Behind the robot's locked hatch, staff need one panel with the battery isolator, brake release and reset key. Ten a year.

It stands between two horizontal plates, deck top at z 353 and shoulder underside at z 745. M5 screws come through both at x ±110, y 288 (y to the rear). Its rear face is at y 310.

Controls, all at z 680:
- isolator at x −70: 50 mm body, M4 screws 27 mm across and up, on one diagonal;
- release at x 0: 36 mm body, screws likewise at 19 mm;
- key switch at x 108: 22.3 mm hole, 29 mm bezel.

It also holds a resistor inside, on M4 screws at x −76 and −14, z 470, and two cover stays outside, on M4 screws about 87 mm either side at z 626. Expect a hand's push of 150 N at the controls.

A sheet with a lip at top and bottom reaches both plates and needs no brackets. I use 4 mm S235, laser-cut, bent twice and powder-coated.

The outside height is 392 mm, exactly the space between the plates. Both lips turn inward, 34 mm deep, and are tapped M5, so the screws come from below the deck and above the shoulder without loose nuts. The M4 fixings are tapped as well, since nobody can reach behind once the wiring is in.

Width is 260 mm. That leaves 7.5 mm beside the key's bezel. The body openings are 1 mm larger than the bodies.

The controls' row is the weak line: openings take 110 mm of the width. A 150 N push there bends it with 8.1 Nm, and 8,130 / 399 mm³ = 20 MPa.

The model, in build123d:

```python
"""Service plate."""

import math
from functools import cache
from build123d import *

BODY = ((330, 305, 444, 430, 2.6, 5.5, 5.4, 9.0, 0),
        (590, 280, 414, 405, 2.4, 4.6, 4.4, 7.4, 0),
        (850, 223, 297, 327, 2.3, 3.7, 3.4, 5.8, 0),
        (1110, 133, 194, 226, 2.2, 2.8, 2.5, 4.3, 0))
SKIN = 3
BOND = 0.1
DEEP_DRAWN = {"Front shell": 0.15, "Rear hatch": 0.1}  # their walls are formed so much thicker, inward
BUTTON_HOLE = 22.3
DECK_Z, DECK_THICK, SHOULDER_Z = 348, 5, 745
DECK_TOP, SHOULDER_TOP = DECK_Z + DECK_THICK, SHOULDER_Z + DECK_THICK
SERVICE_Y, SERVICE_Z, SERVICE_THICK, SERVICE_SCREWS = 310, 680, 4, (110, 288)
SHELL_STAY_PAD = (602, 572)
SHELL_STAY_SCREW = 626
ISOLATOR = (-70, 50, 27)
BRAKE_RELEASE = (0, 36, 19)
KEY_X = 108
SERVICE_UNITS = {"Precharge resistor": ((24, 50, 16), (-45, 470, 90))}  # on the service plate's inner face: x, z and turn
BOLT_DROP = 34
BRACKET_THICK = 3
PAD_WIDTH = 24
BRACKET_SCREW = 25
BRACKETS = {"Skirt bracket": (30, 0, 18, PAD_WIDTH), "Deck bracket": (30, 3.3, 18, PAD_WIDTH), "Seam bracket": (92, 6.5, 80, 36),
            "Shell bracket": (42, 18.7, 30, 36), "High catch bracket": (42, 14.2, 30, PAD_WIDTH), "Hatch bracket": (42, 19, 30, PAD_WIDTH),
            "Low catch bracket": (92, 4.9, 80, 60), "Lock keeper": (44, 19, 34, 60), **dict.fromkeys(("Bolt seat", "Bolt guide"), (46, 0, BOLT_DROP, PAD_WIDTH))}
LUG_HEIGHT = 16
LUG_REACH = 40
MAGNET = (20, 9)
HOOK_THICK = 1.5
UP = (0, 0, 1)


def sin(degrees):
    return math.sin(math.radians(degrees))


def cos(degrees):
    return math.cos(math.radians(degrees))


def facing(at, way, x_dir=None):
    """A place at a point, with its z along way."""
    return Location(Plane(Vector(at), x_dir=x_dir, z_dir=Vector(way)))


def skin_point(rows, z, turn):
    """The skin at height z. turn runs from 0 at the front over 90 on the left to 180 behind."""
    weights = [math.prod((z - other[0]) / (row[0] - other[0]) for other in rows if other is not row) for row in rows]
    half, front, rear, *full, draft = (sum(w * row[k] for w, row in zip(weights, rows)) for k in range(1, 9))
    across, along = sin(turn), -cos(turn)
    reach, m, n = (front, *full[:2]) if along < 0 else (rear, *full[2:])
    r = 1.3
    for _ in range(10):
        a, b = abs(r * across) ** m, abs(r * along) ** n
        r -= r * (a + b - 1) / (m * a + n * b)
    y = reach * r * along
    return Vector((half - abs(y) * sin(draft)) * r * across, y, z)


def skin_normal(rows, z, turn):
    around = skin_point(rows, z, turn + 0.1) - skin_point(rows, z, turn - 0.1)
    return around.cross(skin_point(rows, z + 1, turn) - skin_point(rows, z - 1, turn)).normalized()


def under_skin(rows, z, turn, depth):
    """The point at height z that lies depth under the skin."""
    n = skin_normal(rows, z, turn)
    return skin_point(rows, z, turn) - Vector(n.X, n.Y) * (depth / (1 - n.Z ** 2))


def bracket_place(kind, level, turn, stand_off=0, crowned=False):
    """A cover bracket on a plate at height level, moved out until its pad meets the inside of the cover."""
    _, lean, pad, _ = BRACKETS[kind]
    z = level + pad * cos(lean) + stand_off * sin(lean)
    n = skin_normal(BODY, z, turn)
    outward = Vector(n.X, n.Y).normalized()
    normal, leg = outward * cos(lean) + Vector(0, 0, sin(lean)), outward * -sin(lean) + Vector(0, 0, cos(lean))
    middle = under_skin(BODY, z, turn, SKIN)
    spread = 0 if crowned else PAD_WIDTH / (skin_point(BODY, z, turn + 1) - skin_point(BODY, z, turn - 1)).length
    sag = min((under_skin(BODY, z + dz, turn + dt, SKIN) - middle).dot(normal) for dz in (-13, 13) for dt in (-spread, spread))
    return facing(middle + normal * (sag - stand_off) - leg * (pad + sag * sin(lean) / cos(lean)), UP, -outward)


def screw_spot(bracket):
    return (bracket * Pos(BRACKET_SCREW, 0, 0)).position


def flange_spots(units):
    return [(Pos(x, y) * Rot(Z=turn) * Pos(0, way * (size[1] / 2 + 6))).position for size, *places in units.values() for x, y, turn in places for way in (-1, 1)]


CATCH, STAY_TOP = MAGNET[1] + HOOK_THICK, SHELL_STAY_PAD[0] + BRACKET_THICK
STRIP_BRACKETS = {"Left side strip": (("Deck bracket", DECK_TOP, (67, 122)),), "Right side strip": (("Deck bracket", DECK_TOP, (238, 293)),)}
SHELL_BRACKETS = {"Front shell": (("Seam bracket", DECK_TOP, (57, 303)), ("Shell bracket", SHOULDER_TOP, (57, 303))),
                  "Rear shell": (("Seam bracket", DECK_TOP, (131, 229)),)}
CATCH_BRACKETS = {"Left side panel": (("Low catch bracket", DECK_TOP, (72, 117)), ("High catch bracket", SHOULDER_TOP, (75, 105))),
                  "Right side panel": (("Low catch bracket", DECK_TOP, (243, 288)), ("High catch bracket", SHOULDER_TOP, (255, 285))),
                  "Rear hatch": (("Hatch bracket", SHOULDER_TOP, (162, 198)), ("High catch bracket", STAY_TOP, (162, 198)))}
COVER_BRACKETS = {**STRIP_BRACKETS, **SHELL_BRACKETS, **CATCH_BRACKETS}


@cache
def pads_of(cover):
    """Each bracket as it would stand right behind the place where it holds its cover."""
    stand_off = LUG_HEIGHT * (cover in SHELL_BRACKETS) + CATCH * (cover in CATCH_BRACKETS) + BOND * (cover in (*DEEP_DRAWN, *SHELL_BRACKETS))
    return [(kind, bracket_place(kind, level, turn, stand_off, cover in SHELL_BRACKETS)) for kind, level, turns in COVER_BRACKETS[cover] for turn in turns]


def toward_side(bracket):
    """1 if the side panel lies along the bracket's y, else -1."""
    return -math.copysign(1, bracket.y_axis.direction.Y * bracket.position.Y)


def brackets_of(cover):
    return [(kind, place * Pos(Y=toward_side(place) * LUG_REACH * (cover in SHELL_BRACKETS))) for kind, place in pads_of(cover)]


def bracket_screws(level):
    spots = [screw_spot(place) for cover in COVER_BRACKETS for _, place in brackets_of(cover)]
    return [spot for spot in spots if abs(spot.Z - level) < 10]


STAY_SPOT = bracket_screws(STAY_TOP)[0]  # the rear shell's stays carry the hatch's lower catches
SHELL_STAY_X = STAY_SPOT.X


def bent(thickness, width, *path):
    """Sheet bent along a path of (y, z) corners, with the metal on the path's left; inside radius one thickness."""
    points = [Vector(0, *p) for p in path]
    ways = [(b - a).normalized() for a, b in zip(points, points[1:])]
    lefts = [Vector(1, 0, 0).cross(way) for way in (ways[0], *ways, ways[-1])]
    others = [p + (a + b) * (thickness / (1 + a.dot(b))) for p, a, b in zip(points, lefts, lefts[1:])]
    face = Face(Wire.make_polygon(points + others[::-1]))
    for k in range(1, len(points) - 1):
        turns_left = ways[k - 1].cross(ways[k]).X > 0
        for corner, outside in ((points[k], turns_left), (others[k], not turns_left)):
            face = face.fillet_2d(thickness * (1 + outside), [face.vertices().sort_by_distance(corner)[0]])
    return Solid.extrude(face.translate((-width / 2, 0, 0)), (width, 0, 0))


def pierce(way, d, *spots, depth=10):
    """Holes along way through the sheet at each spot of the open part."""
    with Locations(*[facing(spot, way) for spot in spots]):
        Cylinder(d / 2, depth, mode=Mode.SUBTRACT)


SERVICE_SPOTS = [(side * SERVICE_SCREWS[0], SERVICE_SCREWS[1]) for side in (-1, 1)]

lip = SERVICE_SCREWS[1] - 12
with BuildPart() as plate:
    add(bent(SERVICE_THICK, 260, (lip, DECK_TOP), (SERVICE_Y, DECK_TOP), (SERVICE_Y, SHOULDER_Z), (lip, SHOULDER_Z)))
    for x, d, screws in (ISOLATOR, BRAKE_RELEASE):
        pierce((0, 1, 0), d + 1, (x, SERVICE_Y, SERVICE_Z))
        pierce((0, 1, 0), 4, *[(x + side * screws, SERVICE_Y, SERVICE_Z + side * screws) for side in (-1, 1)])
    pierce(UP, 5, *[(x, y, z) for x, y in SERVICE_SPOTS for z in (DECK_TOP, SHOULDER_Z)])
    pierce((0, 1, 0), 4, *[(x, SERVICE_Y, z) for x, z, _ in flange_spots(SERVICE_UNITS)])
    pierce((0, 1, 0), BUTTON_HOLE, (KEY_X, SERVICE_Y, SERVICE_Z))
    pierce((0, 1, 0), 4, *[(side * SHELL_STAY_X, SERVICE_Y, SHELL_STAY_SCREW) for side in (-1, 1)])

result = plate.part
```
